A child's finger works a tiny slide switch through this knob. Heights count from the circuit board: the switch body ends at 4.7 mm, its 2 × 2 mm lever at 8.7 mm, and the case's lid lies between 6.9 and 8.5 mm. The lever moves 1 mm either way from the middle of the lid's window, which measures 8.9 mm along the travel and 5.9 mm across. The knob is pushed onto the lever before the lid goes on, and must not come out through the window when pulled. The toy is used indoors, and 30,000 knobs are needed a year.

To stay in the toy, the knob needs a flange under the lid. It is 8.4 × 7.4 mm and 1.1 mm thick, and its top lies 0.3 mm below the lid so that it slides freely. Across the travel it laps the window's edge by 0.75 mm on each side, at every switch position.

The part above is 6 × 5 mm, which leaves 0.45 mm of play at the window's edges at both ends of travel. It rises 4 mm above the lid for a fingertip, with its top edge rounded by 0.6 mm.

A square socket of 1.96 mm presses on the 2 mm lever over 3.2 mm. A round hole continues above it, taking out some of the solid middle and leaving a 1.6 mm top. The underside sits 0.8 mm above the switch body. ABS is moulded with the parting on this underside, and one core pin forms the whole socket.

CAD program (build123d, mm):

```python
"""Switch knob. z = 0 is its underside, 5.5 mm above the circuit board; LEVER_TOP and the names in _Z count from the board."""

import math
from build123d import *

DRAFT = 1
WALL = 1.6
LEVER = 2
LEVER_TOP = 8.7
SLIDER_CAP, SLIDER_CAP_Z = (6, 5, 7), 5.5
CAP_FLANGE = 1.2
CAP_FLANGE_Z = 6.6
LOW = (Align.CENTER, Align.CENTER, Align.MIN)


def add_post(places, diameter, z0, z1, taper=DRAFT, mode=Mode.ADD):
    """Round bosses or holes from z0 to z1, narrowing toward z1."""
    height = abs(z1 - z0)
    with Locations(*[Plane((x, y, z0), (1, 0, 0), (0, 0, z1 - z0)) for x, y in places]):
        if taper:
            Cone(diameter / 2, diameter / 2 - height * math.tan(math.radians(taper)), height, align=LOW, mode=mode)
        else:
            Cylinder(diameter / 2, height, align=LOW, mode=mode)


def rounded(size, corner, inset=0):
    with BuildSketch() as outline:
        RectangleRounded(size[0] - 2 * inset, size[1] - 2 * inset, corner - inset)
    return outline.sketch


with BuildPart() as part:
    loft([rounded(SLIDER_CAP, 1.5), Pos(0, 0, SLIDER_CAP[2]) * rounded(SLIDER_CAP, 1.5, 0.15)])
    fillet(part.faces().sort_by(Axis.Z)[-1].edges(), 0.6)
    extrude(rounded(SLIDER_CAP, 1.5, -CAP_FLANGE), CAP_FLANGE_Z - SLIDER_CAP_Z)
    Box(LEVER - 0.04, LEVER - 0.04, LEVER_TOP - SLIDER_CAP_Z, align=LOW, mode=Mode.SUBTRACT)
    add_post([(0, 0)], LEVER - 0.3, 0, SLIDER_CAP[2] - WALL, mode=Mode.SUBTRACT)

result = part.part
```
